When a trailer runs up on its car, a collar in the hitch moves back 90 mm; this link turns that into a 29 mm forward pull on the brake rod. It is welded to a 25 mm hub, which turns with it on the hitch's pivot. From that pivot, the collar's rear face goes from 53 mm ahead to 37 mm behind, its lower edge 74 mm up. The rod's 12 mm pin lies below the pivot, in a fork 10.2 mm wide. A handbrake pin of 19 mm, on an 85 mm radius below the pivot, must be able to work the same rod from behind, but the overrun may not drag it along. Should the rod stick, the returning link may not push and buckle it. A light spring with 1.2 mm wire returns the link. Either drive may load the rod with an estimated 4.6 kN. Road spray reaches it; 300 a year.

Two drives and one rod act in one plane, so one flat plate can carry every contact. I cut it by laser from 7.94 mm S355, which leaves 2.3 mm of play in the fork. Only the spring's 6 mm hole is drilled.

The finger is 90 mm long. Swinging 30 degrees either side of upright, it follows the collar through 2 x 90 x sin 30° = 90 mm. The rod's eye sits at 30 mm, which gives the 3:1 ratio.

The eye is a hook, open toward the front. Its back pulls the rod, but a returning link simply leaves the pin behind. Below it a tail lies ahead of the handbrake's pin: the pin can push it, and the overrun swings it away freely.

The handbrake loads the link hardest. Its pin pushes with 4,600 x 27 / 80 = 1,550 N and bends the 16 mm wall behind the eye to 1,550 x 64 / 339 = 293 MPa. S235 would yield there.

The part in CadQuery (millimetres):

```python
"""Brake link, seen from its pivot with x forward and y up, and drawn with the handbrake on, 63 degrees past its rest. Its finger is pushed by the collar, its tail by the handbrake's pin; its hook pulls the rod, and is too deep for the clevis to come off"""

from math import acos, asin, atan2, cos, degrees, dist, radians, sin
import cadquery as cq

HEAVY = 7.94
LINK_ARM, LINK_SHORT, LINK_SWING, FINGER_R = 90, 30, 60, 8
LINK_OFF = 45
LINK_ON = 63
LINK_HUB_D = 25
LINK_EYE = 26
HOOK_R = 25
CLEVIS_PIN_D = 12
FINGER_ANGLE = 90 - LINK_SWING / 2 + LINK_ON
LEVER_PIN_D = 19.05
LEVER_PIN_ARM = 85
LEVER_PIN_ANGLE = -72
HOOK_HOLE = 6
LINK_HOLE = (-14, 35)
LINK_BOSS = 17
ROD_SLOPE = 3
EYE_ANGLE = ROD_SLOPE - 90 - LINK_OFF + LINK_ON


def polar(radius, angle, center=(0, 0)):
    return center[0] + radius * cos(radians(angle)), center[1] + radius * sin(radians(angle))


LEVER_PIN = polar(LEVER_PIN_ARM, LEVER_PIN_ANGLE)


def round_about(a, b):
    """A plate with the outline of a taut band round two circles (u, v, radius)."""
    along = degrees(atan2(b[1] - a[1], b[0] - a[0]))
    spread = degrees(acos((a[2] - b[2]) / dist(a[:2], b[:2])))
    return (
        cq.Workplane("XY")
        .moveTo(*polar(a[2], along + spread, a))
        .threePointArc(polar(a[2], along + 180, a), polar(a[2], along - spread, a))
        .lineTo(*polar(b[2], along - spread, b))
        .threePointArc(polar(b[2], along, b), polar(b[2], along + spread, b))
        .close()
        .extrude(HEAVY)
    )


finger, tail_r, hub_r = polar(LINK_ARM, FINGER_ANGLE), 11, 19
knee, heel = (*polar(69, FINGER_ANGLE + 13), 9), polar(LINK_SHORT, EYE_ANGLE)
back = polar(6, EYE_ANGLE - 60, heel)
to_pin = dist(heel, LEVER_PIN)
pin_angle = degrees(atan2(LEVER_PIN[1] - heel[1], LEVER_PIN[0] - heel[0]))
toe = polar(to_pin, pin_angle + degrees(asin((tail_r + LEVER_PIN_D / 2) / to_pin)), heel)

# the hook's mouth
mouth = (
    cq.Workplane("XY")
    .circle(hub_r + CLEVIS_PIN_D + 7)
    .circle(hub_r + 0.5)
    .extrude(HEAVY)
    .intersect(cq.Workplane("XY").box(50, 50, HEAVY, centered=False))
    .rotate((0, 0, 0), (0, 0, 1), EYE_ANGLE)
)

result = (
    round_about((*finger, FINGER_R), knee)
    .union(round_about(knee, (0, 0, hub_r)))
    .union(round_about((0, 0, hub_r), (*back, HOOK_R)))
    .union(round_about((*heel, tail_r), (*toe, tail_r)))
    .union(cq.Workplane("XY").pushPoints([LINK_HOLE]).circle(LINK_BOSS / 2).extrude(HEAVY))
    .cut(cq.Workplane("XY").circle((LINK_HUB_D + 0.2) / 2).extrude(HEAVY))
    .cut(cq.Workplane("XY").pushPoints([LINK_HOLE]).circle(HOOK_HOLE / 2).extrude(HEAVY))
    .cut(cq.Workplane("XY").pushPoints([heel]).circle(LINK_EYE / 2).extrude(HEAVY))
    .cut(mouth)
)
```
